- Joins four suction pads of a glass lifter to one vacuum line and one vacuum switch.
- It sits on the back of a 10 mm steel plate. Datum: the point on that plate 127 mm from the lifter's hub axis. "Outward" is away from the hub.
- Four pad hoses use G1/4 fittings: one leaves to the left, one to the right, and two toward the hub, passing either side of its 90 mm body.
- The vacuum line, G1/4, leaves outward 70 mm left of the datum. The switch line, G1/8, leaves outward 48 mm left.
- The plate has two M5 threads, 12 mm toward the hub and 12 mm outward. It also has 16.5 mm holes, centred 100 mm from the hub axis, which should stay uncovered.
- Vacuum to -75 kPa; damp air and glass dust.
- 400 a year.

Six lines must meet with as few leak paths as possible. A solid block with one drilled gallery has no internal joints, while a chain of tees would add a seal at every branch. At 400 a year it needs no mould: 6061 flat bar, 35 × 22 mm, is sawn slightly long, milled at both ends to 188 mm and drilled in a jig. The ends need milling because G1/4 fittings seal by a ring on the face, and saw marks there would leak. Aluminium resists the damp without coating.

The gallery is drilled from both ends at 11.8 mm, the tapping size for G1/4. The same holes therefore become the left and right pad ports. Two more pad ports face the hub at 60 mm either side, clear of its body. The vacuum and switch ports face outward, in line with their hoses.

The 22 mm thickness leaves 4.4 mm of wall beside each G1/4 thread. The 35 mm width stops just over 1 mm short of the plate's holes. Two 5.5 mm screw holes pass the gallery with about 3.3 mm of metal between.

The part in build123d (millimetres):

```python
"""Manifold. The origin is the block's middle, 11 mm off the plate at the datum; +x is right, +y is outward."""

import math
from build123d import *

G14 = 13.16
G14_DRILL = 11.8
G18 = 9.73
G18_DRILL = 8.8
VALVE_X = -70
GAUGE_X = -48
MANIFOLD = (188, 35, 22)
MANIFOLD_PORT_X = 60
MANIFOLD_SCREW_Y = 12
PORT_TAP = 9


def rounded_outline(*corners):
    """A polygon of (x, y) or (x, y, corner radius)."""
    with BuildSketch() as outline:
        Polygon(*[corner[:2] for corner in corners], align=None)
        for corner in corners:
            if len(corner) == 3:
                fillet(outline.vertices().sort_by_distance(corner[:2])[0], corner[2])
    face = outline.sketch.face()
    return face if face.normal_at().Z > 0 else -face


def turned(profile):
    """A round piece from its (diameter, z) or (diameter, z, radius) corners."""
    with BuildPart() as piece:
        with BuildSketch(Plane.XZ):
            add(rounded_outline(*[(d / 2, *rest) for d, *rest in profile]))
        revolve(axis=Axis.Z)
    return piece.part


def drill(at, along, d, depth, point=False):
    """The room that a drill takes, for subtracting."""
    tip = d / 2 / math.tan(math.radians(59)) if point else 0
    return Plane(at, z_dir=along).location * turned([(0, 0), (d, 0), (d, depth), (0, depth + tip)])


MANIFOLD_PORTS = ([((x, -MANIFOLD[1] / 2, 0), (0, 1, 0), G14) for x in (-MANIFOLD_PORT_X, MANIFOLD_PORT_X)] + [((s * MANIFOLD[0] / 2, 0, 0), (-s, 0, 0), G14) for s in (-1, 1)]
                  + [((VALVE_X, MANIFOLD[1] / 2, 0), (0, -1, 0), G14), ((GAUGE_X, MANIFOLD[1] / 2, 0), (0, -1, 0), G18)])  # four pads, the vacuum line, the vacuum switch


def port_depth(along):
    return MANIFOLD[0] / 2 + 1 if along[0] else MANIFOLD[1] / 2 - 2


with BuildPart() as manifold:
    Box(*MANIFOLD)
    for at, along, thread in MANIFOLD_PORTS:
        add(drill(at, along, thread, PORT_TAP), mode=Mode.SUBTRACT)
        add(drill(at, along, G14_DRILL if thread == G14 else G18_DRILL, port_depth(along), point=True), mode=Mode.SUBTRACT)
    with GridLocations(0, 2 * MANIFOLD_SCREW_Y, 1, 2):
        Hole(5.5 / 2)

result = manifold.part
```
